A robot's vertical axis stands on a trough-shaped frame. This part bridges the trough and carries the drive. 120 a year.

Datum: elbow axis; z from the frame's top.

- Frame: rims beyond y = ±39.5, with pads that reach in to ±30.5 at x = 30 to 101 and 180 to 206; M5 threads at (95, ±36.5) and (188, ±36.5), 4 mm dowels at (199, ±36.5).
- Ball screw at (206, 0): bearing pair 28 × 16 mm, top at z = 37.3; an 18 mm pulley boss enters from below. Retainer screws M3 on a 26 mm square.
- Motor at (138.5, 0): plate 61 × 88 × 6.35 mm, top at z = 34, M4 screws at ±16, ±37 from its axis.
- Belt and pulley teeth between them: up to z = 16.5; pulley flanges 39 mm.
- On top, at z = 37: a column, M5 at (178, ±9); a post, 44 × 12 mm, M5 at (231 ± 14, −37). Each has a central 4 mm dowel.
- Hood inside: y = ±46.8.
- Quill at (250, 0): its 44 mm collar slides up and down past the stand.
- Thrust 510 N, belt pull 110 N.

Screw, motor, column and post must stand true to each other, so one block of 6061 holds all four. The faces and bores that place them are cut from above in one setting.

From below, a tunnel 61 mm wide and 19 mm high clears the belt. It leaves two legs, 13.5 mm wide, on the frame's rims. An opening of 62 × 58 mm under the motor lets the pulley through and, with the motor off, the belt be changed.

The bearing seat is 15.7 mm deep, so the pair stands 0.3 mm proud and can be clamped. The lip below it is 2.3 mm thick: 510 / (π × 28 × 2.3) = 2.5 MPa in shear.

Up to x = 171 the top is lowered for the motor's plate. Most of the post stands beyond the main block, on a narrow horn along one side. Of the two frame dowels, one enters a hole and one a slot that points at the first, so small errors in their spacing don't jam.

The model, in CadQuery:

```python
"""Lift stand."""

import math
import cadquery as cq

HEAVY_PLATE = 6.35
PITCH = {3: 0.5, 4: 0.7, 5: 0.8, 6: 1.0, 10: 1.5}
CLEAR = {3: 3.4, 4: 4.5, 5: 5.5, 6: 6.6, 10: 11}
SINK = {3: 6.5, 4: 8, 5: 9.5, 6: 11}
DOWEL, DOWEL_LENGTH = 4, 12
DOWEL_DEPTH = DOWEL_LENGTH / 2 + 0.5
LEAD_IN = 0.5
NIP = 0.3  # what a retainer or cap clamps stands so proud of its seat
BEARING_7001 = (12, 17.1, 28, 8)


def both(points):
    """The points and their mirror images across x = 0."""
    return [(s * x, y) for x, y in points for s in (1, -1)]


def pair(points):
    """The points and their mirror images across y = 0."""
    return [(x, s * y) for x, y in points for s in (1, -1)]


def polar(radius, angle):
    return radius * math.cos(math.radians(angle)), radius * math.sin(math.radians(angle))


def ring(diameter, count, start=0, centre=(0, 0)):
    return [tuple(c + v for c, v in zip(centre, polar(diameter / 2, start + 360 * k / count))) for k in range(count)]


def square(side, centre=(0, 0)):
    return ring(side * math.sqrt(2), 4, 45, centre)


FRAME_TOP = 367
PAD_Y = 30.5
J3_X = 138.5
SCREW_X = 206
J3_PLATE_SCREWS = pair(both([(16, 37)]))
STAND_X, STAND_HALF, STAND_ROOF, STAND_TOP = (87.5, 225), 44, 386, 404
J3_FACE = 401
STAND_SEAT, STAND_STEP_X, STAND_SCREW_Z = J3_FACE - HEAVY_PLATE, 171, 390
STAND_SCREWS, STAND_DOWELS = pair([(95, 36.5), (188, 36.5)]), pair([(199, 36.5)])
STAND_SLOT = 1  # the stand takes its second dowel in a slot that points at the first
COLUMN_X = 178
COLUMN_TOP = 804
HEAD_T = 10
COLUMN_SCREWS = pair([(0, 9)])
HEAD_TOP = COLUMN_TOP + HEAD_T
BRIDGE_HALF = 18
THRUST_PAIR = 2 * BEARING_7001[3]
THRUST_SEAT = THRUST_PAIR - NIP
RETAINER_SCREWS = square(26)
RAIL_X = 231
GUIDE_H = 13
RAIL_Y = -BRIDGE_HALF - GUIDE_H
MAST_SIZE, MAST_FOOT, MAST_SCREW_Y = (HEAD_TOP - 0.5 - STAND_TOP, 44, 5), (30, 12), 14  # the rail's post; its foot's length and thickness
MAST_AT, HORN_END = (RAIL_X, RAIL_Y - MAST_FOOT[1] / 2), RAIL_X + MAST_SIZE[1] / 2 + 1
MAST_SCREWS = both([(MAST_SCREW_Y, 0)])


def from_top(body, z, centre=(0, 0)):
    return body.copyWorkplane(cq.Workplane("XY", origin=(*centre, z)))


def from_below(body, z, centre=(0, 0)):
    return body.copyWorkplane(cq.Workplane(cq.Plane((*centre, z), (1, 0, 0), (0, 0, -1))))


def tapped(body, points, size, depth):
    body = body.pushPoints(points).hole(size, depth)
    return body.pushPoints(points).hole(size - PITCH[size], depth + 2 * PITCH[size])


def counterbored(body, points, size, sink):
    return body.pushPoints(points).cboreHole(CLEAR[size], SINK[size], sink)


def dowelled(body):
    body = body.pushPoints([(0, 0)]).hole(DOWEL, DOWEL_DEPTH)
    return body.pushPoints([(0, 0)]).hole(DOWEL - 0.2, DOWEL_DEPTH + 0.5)


def make_lift_stand():
    """Bridges the frame; carries the lift motor, the screw's thrust bearings, the column and, on a horn, the rail's post"""
    top, roof, low, heads = (z - FRAME_TOP for z in (STAND_TOP, STAND_ROOF, STAND_SEAT, STAND_SCREW_Z))
    rear, front = STAND_X
    stand = (
        cq.Workplane("XY")
        .polyline([(rear, -STAND_HALF), (HORN_END, -STAND_HALF), (HORN_END, -PAD_Y), (front, -PAD_Y), (front, STAND_HALF), (rear, STAND_HALF)])
        .close()
        .extrude(top)
        .edges(cq.selectors.NearestToPointSelector((front, -PAD_Y, top / 2)))
        .fillet(8)
        .edges("|Z")
        .filter(lambda e: e.Center().x > HORN_END - 1 or abs(e.Center().y) > STAND_HALF - 1)
        .fillet(4)
    )
    stand = stand.cut(cq.Workplane("XY", origin=(STAND_STEP_X - 100, 0, low)).box(100, 100, 20, centered=(False, True, False)))
    stand = stand.cut(cq.Workplane("XY").box(500, 2 * PAD_Y, roof, centered=(True, True, False)))

    # for the pulley, and for changing its belt
    window = cq.Workplane("XY", origin=(J3_X, 0, 0)).rect(62, 58).extrude(top).edges("|Z").fillet(7)
    stand = stand.cut(window)

    stand = (
        from_top(stand, top, (SCREW_X, 0))
        .pushPoints([(0, 0)])
        .hole(BEARING_7001[2], THRUST_SEAT)
        .edges(cq.selectors.NearestToPointSelector((SCREW_X, 0, top)))
        .chamfer(LEAD_IN)
    )
    stand = from_top(stand, top, (SCREW_X, 0)).pushPoints([(0, 0)]).hole(24)
    stand = tapped(from_top(stand, top, (SCREW_X, 0)), RETAINER_SCREWS, 3, 7)
    stand = counterbored(from_top(stand, top), STAND_SCREWS, 5, top - heads)
    stand = tapped(from_top(stand, low, (J3_X, 0)), J3_PLATE_SCREWS, 4, 9)
    stand = counterbored(from_below(stand, roof, (COLUMN_X, 0)), COLUMN_SCREWS, 5, 8)
    stand = counterbored(from_below(stand, 0, MAST_AT), MAST_SCREWS, 5, roof + 8)

    stand = dowelled(from_below(stand, 0, STAND_DOWELS[0]))
    for centre in ((COLUMN_X, 0), MAST_AT):
        stand = dowelled(from_top(stand, top, centre))
    slot = (
        cq.Workplane("XY")
        .pushPoints([STAND_DOWELS[1]])
        .slot2D(STAND_SLOT + DOWEL, DOWEL, 90)
        .extrude(DOWEL_DEPTH)
    )
    return stand.cut(slot)


result = make_lift_stand()
```
